A fixed museum sculpture stands on one square steel mast. This part stiffens the joint between the mast and its base plate.
- Mast: 100 mm square tube, 4 mm wall, welded upright on a 12 mm steel plate, with a weld bead all round its foot.
- One part stands in the middle of each of the mast's four faces.
- Load: a visitor's 500 N push, 1488 mm above the plate, from any side.
- Room: up to 160 mm out from the mast's face and 270 mm up; an electrical box begins above that.
- Indoors, painted with the frame.
- Four a year.

The push makes 500 × 1.488 = 744 N m at the plate. On the tube alone that is a couple of 7.4 kN across 100 mm. Ribs reaching 120 mm out on each side widen the foot to 340 mm and bring it down to about 2.2 kN.

A flat rib does this, so it is laser cut from 8 mm S235 and needs no bend. It is 250 mm high, because the moment has to pass into the tube's thin wall over a good length. The inner corner is cut off by 20 mm, so the rib clears the weld round the mast's foot. Both tips end in 20 mm lands instead of points: a sharp tip would burn away, and the weld can be carried round a land.

CAD program (FreeCAD, mm):

```python
"""Gusset, drawn lying flat: x runs out from the mast's face, y up from the base plate, z through the thickness."""

import FreeCAD as App
import Part
from FreeCAD import Vector

GUSSET, GUSSET_T = (120, 250, 20), 8  # foot, height, land

foot, height, land = GUSSET
corners = [(land, 0), (foot, 0), (foot, land), (land, height), (0, height), (0, land)]
points = [Vector(x, y, 0) for x, y in corners]
blank = Part.Face(Part.makePolygon(points + points[:1]))

result = blank.extrude(Vector(0, 0, GUSSET_T))
Part.show(result)
```
